- Holds a needle bearing over the end of a belt pulley, so that the thin shaft below is supported on both sides of the belt. Datum: shaft centre, level with the seat it stands on; x toward the seat, z up.
- Seat: flat island from x 25 to 71, 20 mm wide, with an M6 thread 15 mm deep at x 34.
- Bearing: drawn cup, 20 mm outside, 14 mm long, greased for life, sealed on its lower face only. It runs on a 14 mm journal that ends at z 21.
- The journal's centre may lie 0.2 mm off its nominal place, and must not be strained.
- Below: the pulley's hub, 31 mm across, turns up to z 6.
- Above and around: a cover with its inside at z 23.5, 44 mm wide, starting at x -23.
- Load: 170 N along x, toward the screw. 1,000 a year, indoors.

The journal, not the bracket, should decide where the bearing sits. So there is no dowel: the M6 screw passes a 6.6 mm hole, the bracket finds its place on the journal, and is then clamped. At 10 Nm the screw gives 8.3 kN, and friction holds over 1.2 kN against a load of 170 N.

The piece is milled from 6061-T6 bar. A foot 18 mm long stands on the island, and an arm 16 mm thick reaches over the pulley with its underside at z 7, 1 mm above the hub. The top at z 23 clears the cover by 0.5 mm.

The bearing is pressed into a 19.97 mm seat, bored from the arm's underside, with a 0.5 mm lead-in. The seat is blind, which closes the bearing's unsealed end, and a 17 mm recess beyond its shoulder holds spare grease. The 28 mm width leaves 4 mm of wall round the seat.

The part in OpenSCAD (millimetres):

```openscad
// Bracket. Its foot stands on the island and its arm reaches over the axis pulley

$fn = 96;
eps = 0.01;

EDGE = 0.5;
BUSH_D = 20;
BUSH_L = 14;
BRACKET_W = 28;
BRACKET_T = 16;
BRACKET_STEP = 7;
BRACKET_R = 3;
BRACKET_REACH = 34;
BRACKET_FOOT = 18;
SEAT_D = BUSH_D - 0.03;  // R6
SEAT_DEPTH = BUSH_L + 0.2;
GREASE_ROOM_D = 17;
GREASE_ROOM_DEPTH = 15;
BRACKET_HOLE_D = 6.6;
BRACKET_CBORE_D = 11;
BRACKET_CBORE_DEPTH = 9;
BRACKET_H = BRACKET_STEP + BRACKET_T;

module bracket_outline() {
    end = BRACKET_REACH + BRACKET_FOOT / 2;
    translate([-BRACKET_W / 2, -BRACKET_W / 2])
        offset(r = BRACKET_R)
            offset(delta = -BRACKET_R)
                square([end + BRACKET_W / 2, BRACKET_W]);
}

module body() {
    hull() {
        linear_extrude(BRACKET_H - EDGE)
            bracket_outline();
        linear_extrude(BRACKET_H)
            offset(delta = -EDGE)
                bracket_outline();
    }
}

module under_arm() {
    length = 2 * BRACKET_REACH - BRACKET_FOOT;
    translate([-length / 2, -BRACKET_W / 2 - eps, -eps])
        cube([length, BRACKET_W + 2 * eps, BRACKET_STEP + eps]);
}

// Bush seat with its lead-in chamfer, and the grease room behind it
module seat() {
    rotate_extrude()
        polygon([
            [0, -eps],
            [SEAT_D / 2 + EDGE + eps, -eps],
            [SEAT_D / 2, EDGE],
            [SEAT_D / 2, SEAT_DEPTH],
            [GREASE_ROOM_D / 2, SEAT_DEPTH],
            [GREASE_ROOM_D / 2, GREASE_ROOM_DEPTH],
            [0, GREASE_ROOM_DEPTH]
        ]);
}

module screw_hole() {
    translate([0, 0, -eps])
        cylinder(d = BRACKET_HOLE_D, h = BRACKET_H + 2 * eps);
    translate([0, 0, BRACKET_H - BRACKET_CBORE_DEPTH])
        cylinder(d = BRACKET_CBORE_D, h = BRACKET_CBORE_DEPTH + eps);
}

module bracket() {
    difference() {
        body();
        under_arm();
        translate([0, 0, BRACKET_STEP])
            seat();
        translate([BRACKET_REACH, 0, 0])
            screw_hole();
    }
}

bracket();
```
